- Turns a cross shaft's motion into the push and pull of a link that sets the blade gap of a shear.
- Shaft: 39.94 mm diameter, swinging 35° each way. Lever and shaft must not slip.
- The link's end has to move 46 mm each way.
- Link joint: a shoulder screw, 15.95 mm diameter with a shoulder 25 mm long, is screwed tight into the link. The lever turns on the shoulder.
- The link, 25 mm thick, runs on the lever's outboard side and comes within 55 mm of the shaft's axis.
- The frame's housing is 84 mm outboard of the screw head's seat.
- The frame's front wall, a welded plate, is 63 mm from the shaft's axis and parallel to the arm at mid-swing.
- Force along the link: up to 4.8 kN, pulling.
- 120 a year, for an indoor machine in scale dust.

A swing of 35° has to move the link 46 mm, so the arm is 46 / sin 35° = 80 mm long.

The lever is C45, cut from plate by plasma and then milled, which takes the arm down beside the hub. The arm is 24 mm thick. The 25 mm shoulder then clamps on the link and leaves the lever 1 mm of end play; an arm of 25 mm or more would be pinched. Its eye has a 16 mm bore.

The arm's end has a radius of 16 mm. At full swing it reaches 46 + 16 = 62 mm from the shaft's axis and clears the front wall by only 1 mm. That is little beside a welded plate: swing the lever fully both ways at assembly, and grind the end where it touches.

The hub, 70 mm in diameter, stays clear of the link, which passes 55 mm from the axis. It is 50 mm long, so 26 mm stand out beside the arm. A 12 mm cross pin goes through the middle of that length and leaves 7 mm of hub on each side.

The pin carries 4,800 × 80 = 384 Nm. At the 40 mm shaft that is 9.6 kN on each of two sections, or 85 MPa in shear. Its hole is reamed 0.02 mm under size, so the pin holds by its fit.

CAD program (OpenSCAD, mm):

```openscad
// Crank lever.

$fn = 96;

LEVER_T = 24;
LINK_PIN = 16;
LINK_END_R = 16;
CRANK_HUB = [70, 50];  // diameter, length
CRANK_L = 80;
CROSS_PIN = 12;
CRANK_PIN_AT = 37;
SHAFT_D = 40;
TIGHT = 0.02;  // holes for dowels are reamed so much under size
eps = 0.1;

module lever_arm(hub, length) {
    difference() {
        hull() {
            circle(d = hub);
            translate([length, 0]) circle(r = LINK_END_R);
        }
        translate([length, 0]) circle(d = LINK_PIN);
    }
}

module lever() {
    hub = CRANK_HUB[0];
    length = CRANK_HUB[1];

    difference() {
        union() {
            linear_extrude(LEVER_T) lever_arm(hub, CRANK_L);
            cylinder(d = hub, h = length);
        }

        // shaft bore
        translate([0, 0, -eps])
            cylinder(d = SHAFT_D, h = length + 2 * eps);

        // cross pin, through both walls of the hub
        translate([0, 0, CRANK_PIN_AT])
            rotate([-90, 0, 0])
                cylinder(d = CROSS_PIN - TIGHT, h = hub + 2 * eps, center = true);
    }
}

lever();
```
